Each arm of a parcel drone is a rectangular tube that ends beside its motor. This part closes the tube's end and guides the motor's leads across. Measure from the centre of the tube's end face.

- Tube: 25 mm wide, 32 mm high toward the motor, wall 0.7 mm, inner corners 2.3 mm radius.
- A bolt in a 6 mm sleeve crosses the tube toward the motor, centred 7 mm inside its end. The tube's sides have 4 mm drain holes at mid-height, 63 mm inside the end.
- A bracket round the tube ends flush with it. It is 31 mm wide and reaches 20.5 mm toward the motor.
- The motor's flat base lies 27 mm from the tube's axis, tilted 5° sideways. Its 16 mm vent is centred about 8 mm beyond the tube's end.
- Three 4 mm leads pass from tube to vent, with bends of 12 mm radius.
- Do not touch the motor base, and stay within 20 mm of the tube's end.
- Rain, sun and vibration; some motors hang upside down.
- 1,600 a year.

The part has to shelter an end from rain, bend leads gently and live outdoors, and it carries no load. Moulded EPDM suits that: it stands sun and rain and cannot chafe the leads.

A 3.5 mm lip fills the tube's bore on three sides, 23.6 x 30.6 mm, and locates the boot for bonding. The fourth side is left open so the leads can turn toward the motor. The hood is 26 mm wide with walls of 3 to 3.3 mm, thinning to 2.6 mm at the foot of the curve, and reaches 17.5 mm past the tube. Its far wall curves at about 27 mm radius, following the leads' turn.

The open edge stops 25.5 mm from the tube's axis. The tilted base comes down to about 26 mm at the boot's side, which leaves roughly 0.5 mm. That edge also leans 4°, so the mould's core and cavity part there without rubbing.

The boot does not seal the tube. Between the bracket and the motor's base a slot about 6.5 mm high and 19 mm wide stays open, and the vent opens into the hood. Some rain will get in by both, so the tube needs its drain holes. They are at mid-height, though: where an upright motor's end is the lower one, water can stand about 13 mm deep before it reaches them. Boots for upright motors therefore need a 4 mm hole punched through the floor, centred 4 mm past the tube's end, which is not drawn yet. It leaves only about 2 mm of water behind the lip. Boots for hanging motors stay whole, because there the hole would face the rain.

The model, in CadQuery:

```python
"""Lead boot."""

import math
import cadquery as cq

TUBE_W, TUBE_H, TUBE_R = 25, 32, 3
TUBE_WALL = 0.7  # drawn tube; the wall tunes the arms to ring below the slowest hover, and a stiffer arm would ring in flight
BOOT_L, BOOT_W, BOOT_DOWN, BOOT_UP, BOOT_WALL, BOOT_LIP, BOOT_DRAFT = 17.5, 26, 16, 25.5, 3, 3.5, 4


def boot_form(wall):
    """The boot's outside, or with a wall its room: z along the arm from the tube's end, y toward the motor."""
    depth, low, lip, lean = BOOT_L - wall, wall - BOOT_DOWN, BOOT_LIP * bool(wall), math.tan(math.radians(BOOT_DRAFT))
    half = BOOT_W / 2 - wall - 0.3 * bool(wall)
    return (
        cq.Workplane("YZ", origin=(-half, 0, 0))
        .moveTo(low, 3)
        .lineTo(low, -lip)
        .lineTo(BOOT_UP + lip * lean, -lip)
        .lineTo(BOOT_UP - depth * lean, depth)
        .lineTo(8, depth)
        .tangentArcPoint((low, 3), relative=False)
        .close()
        .extrude(2 * half)
        .edges("<X or >X")
        .filter(lambda e: e.Center().z > 3 and e.Center().y < BOOT_UP - 1)
        .fillet(2.9 - wall / 2)
    )


# the lip that sits in the tube
lip = (
    cq.Workplane("XY")
    .rect(TUBE_W - 2 * TUBE_WALL, TUBE_H - 2 * TUBE_WALL)
    .extrude(-BOOT_LIP)
    .edges("|Z")
    .fillet(TUBE_R - TUBE_WALL)
)

result = boot_form(0).union(lip).cut(boot_form(BOOT_WALL))
```
